- Fixed panel on top of a robotic mower's bonnet. It carries the emergency stop and the rain sensor, outdoors in sun and rain.
- Datum: x from the rear axle (nose negative), z from the ground.
- Bonnet: curved, its surface rising from z 219 at x -208 to z 247 at x -20. Screws come from below at x -222, y ±26; x -110, y ±46; x -30, y ±54, from seats about 10 mm under that surface. Bonnet and the shell under it are open beneath the panel: 51 mm across round the stop button, and 18.8 mm along by 29.8 mm across round the rain sensor.
- Stop button at x -58: 43 mm across, top at z 255.5, 4 mm travel. Its tapered plunger is 10 mm at z 224 and thins upward by 0.6 degrees a side. Under z 224 it has a flange, 24 mm across and 2.5 mm thick, which rests against the guide's foot and holds both switches pressed; a push on the button lets them go. Spring: 14.9 mm inside, 11 mm long as fitted.
- Two micro switches, 13.3 × 5.3 × 6.5 mm, pins down at y ±10.1, reaching z 224.
- Rain sensor: three M2.5 pins, 7 mm apart across, at x -152.
- Behind it a cover turns about x 10.5, z 235, its front edge at 22 mm radius.
- People hit the button with the palm. 8,000 a year.

Sun and a moulded shape with this many details point to ASA, unpainted, with a 2.4 mm wall. Everything pulls straight up or down, so the mould has no slides.

The button sits in a 44 mm well whose floor stops it after 4 mm, so a blow lands on the panel and not on the switches. The plunger's guide is 23.5 mm long against a 10 mm stem, so an off-centre push doesn't jam it. Its bore tapers with the stem and leaves 0.3 mm at rest, a little more when pressed. The guide's upper end doubles as the spigot for the spring.

Each switch drops into its own pocket from below, with a slot for the lead, and a screw boss beside it to keep it in.

Standing water would read as endless rain, so the sensor's well has a 2.6 × 20 mm slot in its floor. The button's well and the shallow channel along the panel's top drain too. The rear edge is a 23 mm arc about the cover's hinge, for an even 1 mm seam.

The part in build123d (millimetres):

```python
"""Top panel."""

import math
from functools import cache
from itertools import accumulate, pairwise
from build123d import *

SIDES = (-1, 1)
DRAFT, RIB_DRAFT = 1, 0.6
SCREW_PILOT = 3.3
SCREW_BOSS = 8
KEEL = (-120, 60)
HULL = [
    (-368, 60, 86, 6, 107, 22, 1), (-361, 100, 86, 6, 109, 25, 1), (-355, 128, 86, 6, 112, 30, 1),
    (-348, 151, 87, 6.5, 116, 34, 1.5), (-340, 164, 88, 7, 121, 40, 2), (-329, 173, 90, 7, 128, 45, 2.5),
    (-314, 181, 92, 7, 136, 52, 3), (-275, 196, 97, 7, 149, 59, 5), (-208, 215.5, 106, 6, 160, 62, 7),
    (-150, 229, 114, 6, 166, 65, 8), (-85, 239.5, 121, 6, 171, 72, 9), (-20, 244, 127, 5.5, 174, 88, 10),
    (30, 239, 128, 3.5, 175, 88, 10), (62, 227, 128, 3, 175, 86, 10), (91, 208, 127, 3, 174, 84, 10),
    (116, 181, 125, 3, 172, 82, 10), (133, 150, 123, 3, 170, 80, 10), (141, 110, 121, 3, 168, 78, 10),  # tail
    (143, 60, 121, 3, 168, 78, 10),
]
PANEL_BOSSES, PANEL_WELL = [(-222, 26), (-110, 46), (-30, 54)], 7
PANEL_UNDER, PANEL_TOP, PANEL_WALL, CHANNEL_DEPTH = 3.15, 8, 2.4, 1.6
PANEL = [(-249, 39), (-207, 48), (-154, 58), (-90, 67), (-6, 73), (60, 72), (102, 67)]
CHANNEL = [(-168, 15), (-130, 24), (-75, 34), (-6, 41), (60, 42), (122, 39)]
HINGE_X = 10.5
HINGE_Z = 235
SEAM_R = 22
SEAM_GAP = 1
RAIN_X, RAIN_Z, RAIN_PITCH, RAIN_WELL = -152, 231, 7, (12, 23)  # the pins are cap screws
RAIN_DRAIN = (2.6, 20)
STOP_X = -58
STOP_D = 43
STOP_FLOOR = 241.5
STOP_STEM = 10
STOP_FOOT = 224
STOP_GUIDE_TOP = 247.5
MICRO, MICRO_END, MICRO_PIN, MICRO_PRESSED = (13.3, 5.3, 6.5), 3.65, 2.4, 1.5
MICRO_Y, MICRO_Z, MICRO_SCREW = 10.1, STOP_FOOT + MICRO_PIN - MICRO_PRESSED, (STOP_X - 6.5, 17.2)


def tan(degrees):
    return math.tan(math.radians(degrees))


def both_sides(points):
    """The points (x, y) and their mirror images."""
    return [(x, side * y) for x, y in points for side in SIDES]


def outline(points):
    return Wire.make_polygon([Vector(p) for p in points])


def along_y(profile, y0, y1):
    """A side view, given as points (x, z) or as a wire in the XZ plane, drawn out from y0 to y1."""
    wire = profile if isinstance(profile, Wire) else outline((x, 0, z) for x, z in profile)
    return Solid.extrude(Face(wire).translate((0, y0, 0)), (0, y1 - y0, 0))


def along_z(plan, z0, z1):
    wire = plan if isinstance(plan, Wire) else outline(plan)
    return Solid.extrude(Face(wire).translate((0, 0, z0)), (0, 0, z1 - z0))


def spun(profile, x=0, y=0):
    """The points (r, z) turned about an upright axis."""
    return Solid.revolve(Face(outline((x + r, y, z) for r, z in profile)), 360, Axis((x, y, 0), (0, 0, 1)))


def post(x, y, tip, root, d, draft=RIB_DRAFT):
    """A round that is d across at its tip and widens toward its root."""
    return spun([(0, tip), (d / 2, tip), (d / 2 + abs(root - tip) * tan(draft), root), (0, root)], x, y)


def boss(x, y, tip, root, d=SCREW_BOSS, pilot=SCREW_PILOT):
    """A screw boss, cored down to its root, with a lead-in."""
    grow, lead = abs(root - tip) * tan(RIB_DRAFT), math.copysign(0.5, root - tip)
    return spun([(pilot / 2 + 0.5, tip), (d / 2, tip), (d / 2 + grow, root), (pilot / 2 - grow, root), (pilot / 2, tip + lead)], x, y)


def block(x0, x1, y0, y1, tip, root, draft=RIB_DRAFT):
    """A rib or pad of these sizes at its tip, which widens toward its root."""
    (x0, x1), (y0, y1) = sorted((x0, x1)), sorted((y0, y1))
    return Solid.make_loft([outline([(x0 - g, y0 - g, z), (x1 + g, y0 - g, z), (x1 + g, y1 + g, z), (x0 - g, y1 + g, z)])
                            for z, g in ((tip, 0), (root, abs(root - tip) * tan(draft)))], ruled=True)


def rod_y(x, z, d, y0, y1):
    return Solid.make_cylinder(d / 2, abs(y1 - y0), Plane((x, min(y0, y1), z), z_dir=(0, 1, 0)))


def shifted(points, by):
    """A line of points in a plane, moved to its left."""
    out = []
    for k, (x, y) in enumerate(points):
        (x0, y0), (x1, y1) = points[max(k - 1, 0)], points[min(k + 1, len(points) - 1)]
        run = math.hypot(x1 - x0, y1 - y0)
        out.append((x - by * (y1 - y0) / run, y + by * (x1 - x0) / run))
    return out


def curve(points, like):
    """A spline through the points, paced like the line that they were shifted from."""
    pace = [0, *accumulate(math.dist(a, b) for a, b in pairwise(like))]
    return Edge.make_spline([Vector(p) for p in points], parameters=pace)


def closed(*edges):
    """A wire of these edges, with a straight line from the end of each to the start of the next."""
    return Wire([e for a, b in pairwise([*edges, edges[0]]) for e in (a, Edge.make_line(a @ 1, b @ 0))])


def plan_ring(half, out, z):
    """The outline with these points on its right side, grown by out, at height z."""
    side = shifted(half, out)
    return closed(curve([(x, y, z) for x, y in side], half), curve([(x, -y, z) for x, y in side[::-1]], half[::-1]))


@cache
def stations():
    """The rows of HULL and those between them, on a natural cubic spline, each with the body's normal."""
    gaps = [math.dist(a[:2], b[:2]) for a, b in pairwise(HULL)]
    columns = []
    for values in zip(*HULL):
        rates = [(b - a) / h for (a, b), h in zip(pairwise(values), gaps)]
        bends = [0] * len(values)
        for _ in range(40):
            for k in range(1, len(gaps)):
                beside = gaps[k - 1] * bends[k - 1] + gaps[k] * bends[k + 1]
                bends[k] = (6 * (rates[k] - rates[k - 1]) - beside) / (2 * (gaps[k - 1] + gaps[k]))
        spots = [(k, i / n) for k, h in enumerate(gaps) for n in [math.ceil(h / 24)] for i in range(n)] + [(len(gaps) - 1, 1)]
        columns.append([(values[k] + t * rates[k] * gaps[k] - gaps[k] ** 2 / 6 * t * (1 - t) * ((2 - t) * bends[k] + (1 + t) * bends[k + 1]),
                         rates[k] + gaps[k] / 6 * ((3 * (1 - t) ** 2 - 1) * -bends[k] + (3 * t * t - 1) * bends[k + 1])) for k, t in spots])
    return [([value for value, _ in row], Vector(-row[1][1], 0, row[0][1]).normalized()) for row in zip(*columns)]


def crown_point(station, y, height):
    (x, z, half, fall, *_), normal = station
    inward = Vector(KEEL[0] - x, 0, KEEL[1] - z).normalized()
    return Vector(x, y, z) + inward * (fall * (y / half) ** 2 - height / abs(inward.dot(normal)))


def bow(a, b, c):
    """The parabola from a over b to c."""
    return Edge.make_bezier(a, b * 2 - (a + c) / 2, c)


def keel_point(station, y):
    x, z = station[0][:2]
    return Vector(KEEL[0], y, KEEL[1]) + Vector(x - KEEL[0], 0, z - KEEL[1]).normalized() * 12


def seats(places, depth):
    """Screw seats on both sides, this far under the crown."""
    def top(x, y):
        line = [crown_point(s, y, 0) for s in stations()]
        return next(a.Z + (b.Z - a.Z) * (x - a.X) / (b.X - a.X) for a, b in pairwise(line) if a.X <= x <= b.X)
    return [(x, y, round(top(x, y) - depth)) for x, y in both_sides(places)]


@cache
def crown(height, half=150):
    """All that lies under a surface at this height over the crown of the shell, which is 3 mm beneath the bonnet's surface."""
    return Solid.make_loft([closed(bow(*(crown_point(s, y, height) for y in (-half, 0, half))),
                                   Edge.make_line(keel_point(s, half), keel_point(s, -half))) for s in stations()])


def rounded_plan(half, out, z, radius):
    face = Face(plan_ring(half, out, z))
    return face.fillet_2d(radius, face.vertices()).outer_wire()


@cache
def spine_body(inset):
    """Top panel and keypad cover as one full body, this far inside their outer face."""
    def plan(z):
        within = inset + (z - 240) * tan(DRAFT)
        return rounded_plan([(PANEL[0][0] + within, PANEL[0][1]), *PANEL[1:-1], (PANEL[-1][0] - within, PANEL[-1][1])], -within, z, 9 - inset)

    with BuildPart() as spine:
        add(Solid.make_loft([plan(180), plan(270)]))
        add(crown(PANEL_TOP - inset), mode=Mode.INTERSECT)
        if inset == 0:
            fillet(spine.faces().sort_by(Axis.Z)[-1].edges(), 3)
        channel = along_z(rounded_plan([(CHANNEL[0][0] - inset, CHANNEL[0][1]), *CHANNEL[1:]], inset, 0, 4 + inset), 170, 275)
        add(channel - crown(PANEL_TOP - inset - CHANNEL_DEPTH), mode=Mode.SUBTRACT)
    return spine.part


def panel_wells(grow):
    long, wide = (size / 2 + grow for size in RAIN_WELL)
    return [post(STOP_X, 0, STOP_FLOOR - grow, 260, STOP_D + 1 + 2 * grow, DRAFT), block(RAIN_X - long, RAIN_X + long, -wide, wide, RAIN_Z - grow, 245, DRAFT)]


@cache
def spine():
    return spine_body(0) - [spine_body(PANEL_WALL), crown(PANEL_UNDER)]


def cover_side(grow):
    """The cover's side of the seam, which is round about the hinge so that the cover can turn under the panel."""
    land = HINGE_X - 19 + 2.5 * bool(grow)
    return rod_y(HINGE_X, HINGE_Z, 2 * (SEAM_R + grow), -90, 90) + along_y([(HINGE_X, 170), (130, 170), (130, 270), (HINGE_X, 270)], -90, 90), land


def stem_d(z):
    """The stop plunger's diameter at this height, at rest."""
    return STOP_STEM - 2 * (z - STOP_FOOT) * tan(RIB_DRAFT)


@cache
def make_top_panel():
    behind, land = cover_side(SEAM_GAP)
    with BuildPart() as bosses:
        add([boss(x, y, z, z + 22) for x, y, z in seats(PANEL_BOSSES, PANEL_WELL)] + panel_wells(PANEL_WALL))
        add(crown(PANEL_TOP - CHANNEL_DEPTH - 0.4), mode=Mode.INTERSECT)
    with BuildPart() as panel:
        add(spine())
        add(behind, mode=Mode.SUBTRACT)
        split(bisect_by=Plane.YZ.offset(land), keep=Keep.BOTTOM)
        add(bosses.part)
        add(panel_wells(0), mode=Mode.SUBTRACT)
        # guide of the stop plunger, with a spigot for the spring; a pocket for each micro switch, with a slot for its lead
        root, (long, wide, high), end = STOP_FLOOR - 1, MICRO, STOP_X + MICRO_END + 0.1
        add([post(STOP_X, 0, STOP_FOOT, root, STOP_STEM + 3.8), post(STOP_X, 0, STOP_GUIDE_TOP, root, STOP_STEM + 4.2)])
        add([boss(x, y, MICRO_Z, STOP_FLOOR - PANEL_WALL + 0.2) for x, y in both_sides([MICRO_SCREW])])
        for y in (-MICRO_Y, MICRO_Y):
            add(block(end - long - 1.8, end + 1.6, y - wide / 2 - 1.5, y + wide / 2 + 1.5, MICRO_Z, root))
            add([block(end - long - 0.2, end, y - wide / 2 - 0.05, y + wide / 2 + 0.05, MICRO_Z + high, MICRO_Z),
                 block(end - long + 1, end - 1.2, y - wide / 2 + 0.3, y + wide / 2 - 0.3, STOP_FLOOR - PANEL_WALL, MICRO_Z),
                 block(end - long - 3, end - long, y - 1.4, y + 1.4, MICRO_Z + high - 1, MICRO_Z)], mode=Mode.SUBTRACT)
        add(post(STOP_X, 0, STOP_GUIDE_TOP, STOP_FOOT, stem_d(STOP_GUIDE_TOP) + 0.3), mode=Mode.SUBTRACT)
        with Locations((RAIN_X, 0, RAIN_Z)), GridLocations(0, RAIN_PITCH, 1, 3):
            Cylinder(1.35, 8, mode=Mode.SUBTRACT)
        with Locations((RAIN_X + (RAIN_WELL[0] - RAIN_DRAIN[0]) / 2 - 0.1, 0, RAIN_Z - PANEL_WALL / 2)):  # drain in the floor of the rain well
            Box(*RAIN_DRAIN, PANEL_WALL + 1, mode=Mode.SUBTRACT)
        with Locations((CHANNEL[0][0] + 4, 0, RAIN_Z), (STOP_X - 18, 0, STOP_FLOOR)):  # drains of the channel and of the button's well
            Box(1.6, 7, 12, mode=Mode.SUBTRACT)
    return panel.part


result = make_top_panel()
```
